The washing head of a plate washer has 24 stainless tubes that reach into a row of twelve wells. Please design the plate that holds them and closes the head from below.

Seen from the middle of the head's underside, the suction tubes, 1.6 mm outside, stand at y -1.5, and the filling tubes, 1.1 mm outside, at y 1.6. Both rows start at x -49.5 and go on every 9 mm. The tubes must stand upright and never turn or slip, since their tips set how much liquid stays in a well.

The head has a recess of 106.4 x 23.4 mm with 3.2 mm corners, and M3 threads at x -42, 0 and 42, y ±8.5. A flat seal, 104 mm long, lies above the plate and pushes it down with about 350 N in all; it needs an even squeeze of 0.3 mm. Buffer, water and ethanol touch everything. Yearly need: 1,000.

The tubes must never move, so they are welded in, and the plate is of 316 stainless like them; glue would also sit in the buffer. It is lasered from 2 mm sheet, 106 x 23 mm, which leaves 0.2 mm a side in the recess.

The needle holes are drilled in a jig, because their position places the tubes. At 1.65 and 1.15 mm they leave the tubes only 0.05 mm, close enough for a laser weld without filler. Over 2 mm of depth that play still lets a tube lean by 1.4 degrees, or 0.7 mm at a suction tip 28.5 mm below the plate, so a jig must also hold the tubes upright while they are welded. Between the two rows 1.7 mm of steel remains.

The thickness follows from the seal. It pushes with 350 / 104 = 3.4 N/mm, and the screws are 42 mm apart. Taken as a simple beam, 2 mm of steel bows by about 0.05 mm, a sixth of the squeeze. At 1 mm, eight times as limber, it would give up about half the squeeze between the screws. Six 3.2 mm holes take the M3 screws.

The part in FreeCAD (millimetres):

```python
"""Needle plate."""

import FreeCAD as App
import Part
from FreeCAD import Vector

PITCH = 9
COLUMNS = 12
ASPIRATE_D = 1.6
ASPIRATE_Y = -1.5
DISPENSE_D = 1.1
DISPENSE_Y = 1.6
SOLE_L = 106
SOLE_W = 23
SOLE_T = 2
SOLE_R = 3
SOLE_SCREWS = [(x, y) for x in (-42, 0, 42) for y in (-8.5, 8.5)]
NEEDLES = [(k - (COLUMNS - 1) / 2) * PITCH for k in range(COLUMNS)]  # pitch 9


def bore(body, holes):
    """Cuts holes (place, diameter, depth)."""
    return body.cut([Part.makeCylinder(d / 2, depth, place - Vector(0, 0, depth)) for place, d, depth in holes])


NEEDLE_ROWS = [(ASPIRATE_D, ASPIRATE_Y), (DISPENSE_D, DISPENSE_Y)]


def needle_plate_blank():
    plate = Part.makeBox(SOLE_L, SOLE_W, SOLE_T, Vector(-SOLE_L / 2, -SOLE_W / 2, 0))
    corners = [e for e in plate.Edges if e.BoundBox.ZLength > SOLE_T / 2]
    plate = plate.makeFillet(SOLE_R, corners)
    return plate.cut([Part.makeCylinder(1.6, SOLE_T, Vector(x, y, 0)) for x, y in SOLE_SCREWS])


def needle_holes():
    return [(Vector(x, y, SOLE_T), round(d + 0.05, 2), SOLE_T + 1) for d, y in NEEDLE_ROWS for x in NEEDLES]


moulding = needle_plate_blank()
holes = needle_holes()

result = bore(moulding, holes)
Part.show(result)
```
